At the front of a robot's wrist, a crossed-roller bearing of 60 × 90 × 13 mm carries the tool, and it should be built up with its gear as one unit on the bench before it goes onto the wrist. From the wrist's front face, which has a 78 mm H7 recess 2.5 mm deep, the bearing lies between 6 and 19 mm. A cap ring 110 mm across grips its outer ring from the front and begins at 9.2 mm. A gear and its collar, 65.2 mm across, pass through the middle. Screw places lie on a 99 mm circle, sixteen in all, starting 11.25 degrees from the cross axis. The wrist has M4 threads at only twelve; the four nearest the cross axis have none. The joint must carry a 73 N m tilting moment. Make 300 a year.

The ring is the rear half of the bearing's housing, so roundness and squareness matter most. I turn it from C45 and blacken it.

A 77.98 mm spigot, 2 mm long, centres it in the wrist's recess without touching the floor, so it seats on the face. The body is 110 mm across, like the cap ring, and 9 mm thick. From the front, a 90 mm seat takes the first 3 mm of the bearing's outer ring. Behind it the bore drops to 82 mm, a 4 mm shoulder that supports the outer ring alone. The rest is bored 70 mm, clear of the 65.2 mm gear. The cap ring begins 0.2 mm ahead, so the screws clamp the bearing and not the two rings.

Twelve 4.5 mm holes let the long screws through to the wrist. At 73 N m in the weaker direction, the outermost takes about 73,000 × 41.2 / 10,170 = 296 N, the divisor being the sum of the twelve squared distances. The other four places are tapped M4 here, and these screws hold the bench-built unit together.

CAD program (OpenSCAD, mm):

```openscad
/* Seat ring. z points forward, with the wrist's front face at z = 83; x is the cross axis. */

$fn = 192;
eps = 0.01;

SCREW = 4;
CLEARANCE = 4.5;
LEAD_IN = 0.5;
STOCK = 2.5;  // machining allowance on castings
FIT = 0.04;  // play of a pilot, taken off the shaft; this ring's spigot has half of it

FLANGE_BEARING_D = 90;
FORK_GAP = 48;
WRIST_FRONT = 83;
NEAR_CHEEK = STOCK - FORK_GAP;
FLANGE_BEARING_LEVEL = 89;
RING_D = 110;
RING_SEAM = 92;

SPIGOT_D = 78 - FIT / 2;
SPIGOT_END = WRIST_FRONT - 2;
BORE_D = 70;
RECESS_D = 82;
RECESS_LEVEL = 87;

function polar(radius, angle) = radius * [cos(angle), sin(angle)];

function ring(diameter, count, start = 0) =
    [for (k = [0 : count - 1]) polar(diameter / 2, start + 360 * k / count)];

RING_PATTERN = ring(99, 16, 11.25);  // the four nearest the cross axis end in the seat ring
RING_SCREWS = [for (p = RING_PATTERN) if (abs(p.x) < -NEAR_CHEEK) p];
CAP_RING_SCREWS = [for (p = RING_PATTERN) if (abs(p.x) > -NEAR_CHEEK) p];

// The turned section, as (radius, z), with its corners chamfered.
module section() {
    outside = [
        [SPIGOT_D / 2 - LEAD_IN, SPIGOT_END],
        [SPIGOT_D / 2, SPIGOT_END + LEAD_IN],
        [SPIGOT_D / 2, WRIST_FRONT],
        [RING_D / 2 - LEAD_IN, WRIST_FRONT],
        [RING_D / 2, WRIST_FRONT + LEAD_IN],
        [RING_D / 2, RING_SEAM - LEAD_IN],
        [RING_D / 2 - LEAD_IN, RING_SEAM]
    ];
    inside = [
        [FLANGE_BEARING_D / 2 + LEAD_IN, RING_SEAM],
        [FLANGE_BEARING_D / 2, RING_SEAM - LEAD_IN],
        [FLANGE_BEARING_D / 2, FLANGE_BEARING_LEVEL],
        [RECESS_D / 2 + LEAD_IN, FLANGE_BEARING_LEVEL],
        [RECESS_D / 2, FLANGE_BEARING_LEVEL - LEAD_IN],
        [RECESS_D / 2, RECESS_LEVEL],
        [BORE_D / 2 + LEAD_IN, RECESS_LEVEL],
        [BORE_D / 2, RECESS_LEVEL - LEAD_IN],
        [BORE_D / 2, SPIGOT_END + LEAD_IN],
        [BORE_D / 2 + LEAD_IN, SPIGOT_END]
    ];
    polygon(concat(outside, inside));
}

// Holes through the flange.
module holes(points, d) {
    for (p = points)
        translate([p.x, p.y, WRIST_FRONT - eps])
            cylinder(d = d, h = RING_SEAM - WRIST_FRONT + 2 * eps, $fn = 96);
}

difference() {
    rotate_extrude() section();
    holes(RING_SCREWS, CLEARANCE);
    holes(CAP_RING_SCREWS, SCREW);
}
```
